Eight hydraulic hoses drop through a steel deck to a vibrating beam below. They must not chafe on the opening, and mud from the drums should stay out of the bay above.

Datum: middle of the axle, on the deck's underside; X outward, Y sideways, mm.

- Deck opening: 196 × 124 in X and Y, centred on X 28.
- Hoses: X from −52.5 to 52.5 in steps of 15. In that order they cross the underside at Y 28, −28, 20, −20, 12, −12, 4, −4, all slanting down toward Y 0.
- The first and last are Ø16 and begin to bend along X here; the rest are Ø12 or less.
- A Ø6 drain hose also goes straight down at X 0, Y 0.
- The beam's top edge lies 33.5 below the deck and can rise 25.5.
- The drums rise with the beam. Their pads turn 23 below the deck, from Y 50 to 96 on both sides.
- Frame plates stand under the deck up to X −100 and from X 145.

Oil, diesel and water get on it. 800 a year.

Only 8 mm remain between the deck and the drums' pads when the beam is stopped after a rise of 15, so this is a flat sheet: 6 mm NBR, which stands oil and diesel and leaves 2 mm free above the pads. It is laser-cut, needs no tool, and is glued to the underside.

A rise of 25.5 is too much for any sheet here: the pads would reach this one's side laps after 17, and the deck itself after 23. The rise ends where the steel seats of the beam's rubber cushions land on the deck. I ask the beam's designer to raise the tops of these seats by 10.5, from 25.5 to 15 below the deck. They land beyond X −165 and 165, clear of the sheet. The beam's own top edge stays as it is, and keeps 12.5 to the sheet. Until the seats are raised, the pads can still strike the sheet and the deck, so the sheet isn't made before then.

At 220 × 148 it laps the opening by 12 all round for the glue, and stays 18 and 7 clear of the frame plates. Each hose has its own slot, running from just behind the middle line to 10 or 12 beyond the point where the hose crosses, because the hoses slant. Slots are 14 wide for the Ø12 hoses. The two for the Ø16 hoses are 26 wide, as those already bend along X there.

Neighbouring hoses slant to opposite sides, so tongues 10 to 16 wide remain between the slots on each side. They part the hoses and close most of the opening to mud. A slot of 105 × 8 joins them along the middle and lets the Ø6 drain hose through.

The part in CadQuery (millimetres):

```python
"""Beam grommet. A comb under the deck: it keeps the beam's hoses off the steel edge, and the drums' dirt out of the bay.
Z 0 is its own underside; its top, at Z 6, is glued to the deck's underside."""

import math
import cadquery as cq

AXLE_X = 500
HOSE_PITCH = 15
DECK_Z = 548
BEAM_HOSE_Z = 577
GUIDE_T = 6
BEAM_WAY_X, BEAM_WAY, BEAM_ENTRY_Z, GUIDE_LAP = AXLE_X + 28, (196, 124), 515, 12
BEAM_HOSES = [((k - 3.5) * HOSE_PITCH, (-1) ** k * (53 - HOSE_PITCH * (k // 2))) for k in range(8)]  # place in the beam's slot, lane on the deck
EXCITER_LINES = (0, 7)  # the outer two feed the vibration motor, and begin their bend in the grommet


def rounded_plate(length, width, radius):
    return (
        cq.Workplane("XY")
        .rect(length, width)
        .extrude(GUIDE_T)
        .edges("|Z")
        .fillet(radius)
    )


share = (DECK_Z - BEAM_ENTRY_Z) / (BEAM_HOSE_Z - BEAM_ENTRY_Z)
grommet = rounded_plate(*(size + 2 * GUIDE_LAP for size in BEAM_WAY), 20).translate((BEAM_WAY_X - AXLE_X, 0, 0))
grommet = grommet.cut(cq.Workplane("XY").rect(2 * BEAM_HOSES[-1][0], 8).extrude(GUIDE_T))
for k, (x, lane) in enumerate(BEAM_HOSES):
    width, ahead, behind = (26, 12, 6) if k in EXCITER_LINES else (14, 10, 4)
    reach = round(abs(lane) * share) + ahead
    notch = rounded_plate(width, reach + behind, 4)
    grommet = grommet.cut(notch.translate((x, math.copysign((reach - behind) / 2, lane), 0)))

result = grommet
```
